A sensor pod sits on a cart's roof rack. Two bars carry it across the rack's rails; design the bar.

- Rails: two level tubes, 40 wide, their middles 930 mm apart. The bar lies on top and is screwed down into each rail's middle.
- Pod: a flat-bottomed tray that rests on the bar, held by screws from inside at 190 mm to each side of the middle.
- A side tube, 30 wide, crosses on top of the bar at 440 mm from the middle on each side, and is screwed to it.
- All screws are 4.8 mm tapping screws with 9 mm heads.
- Height: 40 mm at most, since the pod's top counts toward the cart's height.
- Load: 22 kg on the two bars, tripled by potholes. The lidar on it shouldn't sag more than 2 mm at rest.
- 80 a year, outdoors, unpainted.

Flat tube keeps the pod low: 40 wide, 20 high, 3 thick, in 6063-T6. It is 970 mm long and ends flush with the rails' outer sides.

At three times its weight the pod puts 162 N on each tray screw. That bends the bar by 162 x 275 = 45 N m, under 30 MPa. At rest the middle sags about 1 mm.

The screws into the rails would need to be long to clamp the whole height. Instead a 12 mm hole in the top wall lets the head through, and it bears on the bottom wall round a 5.5 mm hole. Short screws then do, and nothing stands proud under the pod. These holes lie 25 mm outboard of the side tubes' screws, so the tubes don't cover them.

The tray and the side tubes screw into 3.8 mm pilot holes, where the 3 mm wall gives the threads a hold. The bar is sawn and drilled, and the bare alloy stands the weather.

The model, in CadQuery:

```python
"""Pod bar. It runs along Z from the middle of one end, so the brief's middle lies at Z = 485; its top faces +Y."""

import cadquery as cq

PILOT = 3.8
CLEAR_5 = 5.5
REACH_6 = 12
ROOF_RAIL_X = 465
POD_SECTION = (40, 20, 3)
POD_SIDE_X, POD_BOLT_X = 440, 190


def box_tube(w, h, wall, length):
    """Hollow section along Z from 0, w along X and h along Y."""
    outer = cq.Workplane("XY").rect(w, h).extrude(length).edges("|Z").fillet(1.5 * wall)
    inner = cq.Workplane("XY").rect(w - 2 * wall, h - 2 * wall).extrude(length).edges("|Z").fillet(0.5 * wall)
    return outer.cut(inner)


def make_pod_bar():
    w, h, wall = POD_SECTION
    length = 2 * ROOF_RAIL_X + 40
    middle = length / 2
    top = cq.Workplane("ZX", origin=(0, h / 2, 0))
    return (
        box_tube(w, h, wall, length)
        .copyWorkplane(top)
        .pushPoints([(middle - ROOF_RAIL_X, 0), (middle + ROOF_RAIL_X, 0)])
        .cboreHole(CLEAR_5, REACH_6, wall + 1)
        .copyWorkplane(top)
        .pushPoints([(middle + s * x, 0) for x in (POD_SIDE_X, POD_BOLT_X) for s in (1, -1)])
        .hole(PILOT, wall + 1)
    )


result = make_pod_bar()
```
